We need the cross piece at the nose of a small tracked robot. It ties the two side plates together and stops the flipper gearbox from turning. The plates' inner faces are 266 mm apart. From the middle of that gap, at axle height, each plate offers M5 clearance holes 10 mm above and below, and 4 mm dowel holes 20 mm above and below. The gearbox's flat front face lies 5 mm behind the line of these holes, centred 85 mm to the left. It has M5 tapped holes at ±14 mm across and ±17 mm up, and two 4 mm dowels on its centreline at ±17 mm up. The nose sheet lies 10.5 mm ahead of that face, and nothing may touch it. The gearbox reacts up to 70 N m about the crosswise axis, in either direction. Build 60 a year, and keep it light.

The load is a twist along the piece, and the left plate is so near the gearbox that it takes most of it. A 6061 flat bar of 10 x 50 mm fits in front of the box. With all 70 N m in the short left end, the shear is 70,000 / (0.291 x 50 x 10²) = 48 MPa.

That end stays solid. The long right part carries little, so four 38 mm holes lighten it and leave 6 mm above and below.

The bar is sawn, then milled to 266 mm and drilled from the front and both ends. Each end has two M5 threads 12 mm deep and two dowel holes 40 mm apart. If one end took everything, each dowel would see 70 / 0.04 = 1,750 N, or 139 MPa in shear. The end dowels are tight in the bar; the gearbox's slip into 4.05 mm holes. Counterbores 5 mm deep sink the gearbox screws' heads flush, clear of the nose sheet.

CAD program (CadQuery, mm):

```python
"""Front member."""

import cadquery as cq

SIDES = (1, -1)  # right, left
PITCHES = {3: 0.5, 4: 0.7, 5: 0.8, 6: 1.0, 8: 1.25, 10: 1.5}
CLEAR = {3: 3.4, 4: 4.5, 5: 5.5, 6: 6.6, 8: 9}
HULL_X = 141
PLATE_T = 8
INNER_X = HULL_X - PLATE_T
MEMBER_T = 10
MEMBER_TAP = 12
FRONT_MEMBER_H, FRONT_MEMBER_PITCH = 50, 20
FRONT_DOWEL_D, FRONT_DOWEL_HOLE, FRONT_DOWEL_PITCH = 4, 4.05, 40  # tight in one piece and a slip fit in the other, they locate the worm box
DOWEL_DEPTH = 6
WORM_X = -85
BOX_FEET, BOX_DOWELS = ([(up, across) for up in (-17, 17) for across in row] for row in ((-14, 14), (0,)))


def drill_depth(d, depth):
    return depth + 3 * PITCHES[d]


FRONT_MEMBER_LIGHTS, FRONT_MEMBER_LIGHT_D, COUNTERBORE_5 = (-36, 8, 52, 94), 38, (9.5, 5)

member = cq.Workplane("XY").box(2 * INNER_X, MEMBER_T, FRONT_MEMBER_H)

for end in (">X", "<X"):
    member = (
        member.faces(end)
        .workplane(origin=(0, 0, 0))
        # tapped holes, drilled three pitches deeper
        .pushPoints([(0, s * FRONT_MEMBER_PITCH / 2) for s in SIDES])
        .cboreHole(5 - PITCHES[5], 5, MEMBER_TAP, drill_depth(5, MEMBER_TAP))
        # dowel holes
        .pushPoints([(0, s * FRONT_DOWEL_PITCH / 2) for s in SIDES])
        .cboreHole(FRONT_DOWEL_D - 0.2, FRONT_DOWEL_D, DOWEL_DEPTH, DOWEL_DEPTH + 0.5)
    )

# lights and worm box holes, from the +Y face: local x is up, local y is across
result = (
    member.copyWorkplane(cq.Workplane("ZX", origin=(0, MEMBER_T / 2, 0)))
    .pushPoints([(0, x) for x in FRONT_MEMBER_LIGHTS])
    .hole(FRONT_MEMBER_LIGHT_D)
    .pushPoints([(up, WORM_X + across) for up, across in BOX_FEET])
    .cboreHole(CLEAR[5], *COUNTERBORE_5)
    .pushPoints([(up, WORM_X + across) for up, across in BOX_DOWELS])
    .hole(FRONT_DOWEL_HOLE)
)
```
